Staff should see from any side whether the robot is working, by an even glow round its body. The light comes from a self-adhesive LED strip, 10 mm wide, 2 mm thick and 1,330 mm long, whose lead arrives from inside at the rear; with heights from the floor and radii from the robot's axis, the ring sits on a steel deck of 222 mm radius with its top at 299 mm, over a sheet of 224 mm radius whose upper face lies at 294 mm, and is held down by a cover of 222 mm outer radius and 4 mm wall that ends at 318 mm and stands on its own pillars. Fittings inside reach out to 204 mm, nothing may pass 230 mm, and passers-by will knock it; 1,000 a year.

Opal polycarbonate spreads the light and takes knocks. Injection moulding suits a ring with thin walls at this volume.

The section is a channel, open below. Its inner wall stands on the deck and carries the strip on its outward face at 211.5 mm radius, where the circumference is 1,329 mm, the strip's length. The light crosses 9 mm of air before the outer wall, which helps single LEDs to blend.

The outer wall, 225 mm in radius, hangs 5 mm past the deck's edge down to the sheet, so the edge is hidden and the ring is centred without screws. The web on top lies under the cover's rim, which traps it.

Walls and web are 2.5 mm. The walls lean 0.6 to 0.9°, so one core from below forms the channel. A notch 8 mm high in the inner wall lets the lead in at the rear.

The part in build123d (millimetres):

```python
"""Light ring. A channel that is open below: the lamp strip sticks to its inner wall and shines through the outer one."""

import math
from build123d import *

DRAFT = math.tan(math.radians(0.6))  # long walls
DECK_T, LINER_T = 5, 2
SLOT_ROOF = 292
UPPER_DECK_Z = SLOT_ROOF + LINER_T
UPPER_TOP = UPPER_DECK_Z + DECK_T
RING_TOP, RING_R, RING_WALL, RING_INNER_R = 318, 225, 2.5, 211.5
RING_NOTCH = 8


def half_section(*points):
    """A closed outline of (r, z) corners, to be turned about z."""
    with BuildSketch(Plane.XZ) as section:
        Polygon(*points, align=None)
    return section.sketch


def ring_notch():
    """For the lamp strip's lead."""
    with BuildPart() as notch:
        with BuildSketch(Plane.XZ.offset(-RING_INNER_R)):
            with Locations((0, UPPER_TOP + RING_NOTCH / 2)):
                Trapezoid(RING_NOTCH + 1, RING_NOTCH, 87)
        extrude(amount=2 * RING_WALL, both=True)
    return notch.part


web, lean = RING_TOP - RING_WALL, (RING_TOP - UPPER_DECK_Z) * DRAFT
with BuildPart() as ring:
    revolve(half_section((RING_R, UPPER_DECK_Z), (RING_R - lean, RING_TOP), (RING_INNER_R - RING_WALL + lean, RING_TOP), (RING_INNER_R - RING_WALL, UPPER_TOP), (RING_INNER_R, UPPER_TOP),
                         (RING_INNER_R + lean, web), (RING_R - RING_WALL - lean, web), (RING_R - RING_WALL, UPPER_DECK_Z)), Axis.Z)
    fillet(ring.edges().filter_by(GeomType.CIRCLE).group_by(Axis.Z)[-1].sort_by(SortBy.RADIUS)[-1], 1)
    add(ring_notch(), mode=Mode.SUBTRACT)

result = ring.part
```
